On a robot's end stop, a polyurethane pad has to be held on the open end of a steel cup that folds in a crash. The cup's bore is 37 mm and its outside 43.5 or 44 mm; the pad, glued on, is 43 mm across with an 8 mm hole; pad and cup share one axis, and the pad's back lies 3 mm above the cup's end. A 6 mm hexagon key must reach a screw at the bottom of the cup. The crash brings up to 126 kN, and 1,800 pieces a year are needed.

The pad needs a flat, stiff back, and the cup's mouth needs closing. One turned disc does both. It is 44 mm across, so it covers the wall of either cup and one part serves both.

The 3 mm flange lies directly on the cup's wall, so the crash force ends in that ring. The steel may mark there, as the cup below is yielding anyway, and both are replaced together. But nearly three quarters of the pad lies over the bore. In the crash 126 kN on the pad's 1,400 mm² makes 90 MPa, and the middle of the plate, 6 mm thick with its spigot, gives way at about 30 MPa. It will dish into the cup until the rim takes the force. S235 is enough for a plate that is used up with its cup, but before it is released a cup must be crushed with plate and pad on, to show that it still folds evenly.

A spigot 3 mm long and 37.08 mm across is pressed into the 37 mm bore. That 0.08 mm holds the plate without a screw and keeps it from sliding sideways as the wall begins to fold. An 8 mm hole through the middle matches the pad's and lets the key pass. Spigot and glue face stay free of paint, for the press fit and the bond.

The model, in CadQuery:

```python
"""Stop pad plate."""

import cadquery as cq

LONG_CUP_D = 44
CUP_BORE = 37
STOP_PLATE = 3
STOP_SPIGOT = 3
STOP_PRESS = 0.08
STOP_KEY_HOLE = 8
CHAMFER = 0.5

plate = (
    cq.Workplane("XY")
    .circle(LONG_CUP_D / 2)
    .extrude(STOP_PLATE)
    .edges("%CIRCLE")
    .chamfer(CHAMFER)
)

spigot = (
    cq.Workplane("XY")
    .circle((CUP_BORE + STOP_PRESS) / 2)
    .extrude(-STOP_SPIGOT)
    .faces("<Z")
    .edges()
    .chamfer(CHAMFER)
)

# way for the key
result = plate.union(spigot).faces(">Z").workplane(origin=(0, 0, 0)).hole(STOP_KEY_HOLE)
```
